Three of these carry water from a sprinkler's hub to its spray caps, and their jets turn the rotor. Distances are from the rotor's vertical axis.

1. The hub's flat is at 9.5 mm. Its port has a plain socket, 9.1 mm across and 2 mm deep, then an M9 x 0.5 thread to 6.8 mm deep. Sealant fixes the part at any roll angle.
2. The tip enters a cap of 9.1 mm bore, which needs about 7 mm of straight, plain outside to be soldered on.
3. The cap sprays along the tip's axis through five 1.2 mm holes. That line must rise 15 to 18 degrees and miss the rotor's axis by 9 to 11 mm.
4. About a quarter of the part's water must fall on the middle of the circle.
5. The tip, with its cap, stays within 100 mm.
6. Loads: a 50 N knock down on the tip, 6 bar inside. Outdoors, in view.

Yearly need: 300,000.

Drawn brass tube, 9 x 1.2 mm, needs only cutting, threading, bending and drilling, and it solders and plates well. It is stress relieved after bending, since cold-worked brass can crack outdoors.

The knock acts 75 mm from the hub's face and gives 74 MPa in the full wall. Under the thread 0.89 mm remains: 108 MPa even without help from the socket, against a yield near 280.

One 20 degree bend, 48.5 mm from the axis, is enough. With the part rolled 35 degrees in its port, the tip rises 16 degrees and its line misses the axis by 48.5 x sin 20 x sin 35 / cos 16 = 9.9 mm. The bend's radius is 18 mm, two diameters, so the tube flattens little.

A 1.5 mm hole on top, 34.5 mm from the axis and clear of the bend, passes 24 per cent of the water. Both ends have 0.4 mm chamfers to enter port and cap.

CAD program (OpenSCAD, mm):

```openscad
/*
Arm, drawn before its 35 degree roll. X = 0 is its inner end, 3.5 mm from the rotor's axis; X runs outwards, Z up.
*/

$fn = 96;

ARM_D = 9;
ARM_WALL = 1.2;
ARM_ROOT = 3.5;
ARM_CHAMFER = 0.4;
KNEE_AT = 48.5;
TIP_L = 37.5;
BEND = 20;
BEND_R = 18;
TOP_JET_D = 1.5;
TOP_JET_AT = 34.5;
KNEE_X = KNEE_AT - ARM_ROOT;

// Length taken off each leg by the bend
BEND_T = BEND_R * tan(BEND / 2);

eps = 0.01;

// Straight leg up Z, chamfered at its free end, Z = 0
module leg(d, l, chamfer) {
    hull() {
        cylinder(d = d - 2 * chamfer, h = l);
        translate([0, 0, chamfer])
            cylinder(d = d, h = l - chamfer);
    }
}

// Bent rod along the arm's centreline, longer by over at both ends
module rod(d, chamfer = 0, over = 0) {
    translate([-over, 0, 0])
        rotate([0, 90, 0])
            leg(d, KNEE_X - BEND_T + over + eps, chamfer);

    translate([KNEE_X - BEND_T, 0, BEND_R])
        rotate([90, 90, 0])
            rotate_extrude(angle = BEND, $fn = 288)
                translate([BEND_R, 0])
                    circle(d = d, $fn = 96);

    translate([KNEE_X, 0, 0])
        rotate([0, -BEND, 0])
            translate([TIP_L + over, 0, 0])
                rotate([0, -90, 0])
                    leg(d, TIP_L - BEND_T + over + eps, chamfer);
}

module bore() {
    rod(ARM_D - 2 * ARM_WALL, over = eps);
}

module top_jet() {
    translate([TOP_JET_AT - ARM_ROOT, 0, 0])
        cylinder(d = TOP_JET_D, h = ARM_D / 2 + eps);
}

module arm() {
    difference() {
        rod(ARM_D, chamfer = ARM_CHAMFER);
        bore();
        top_jet();
    }
}

arm();
```
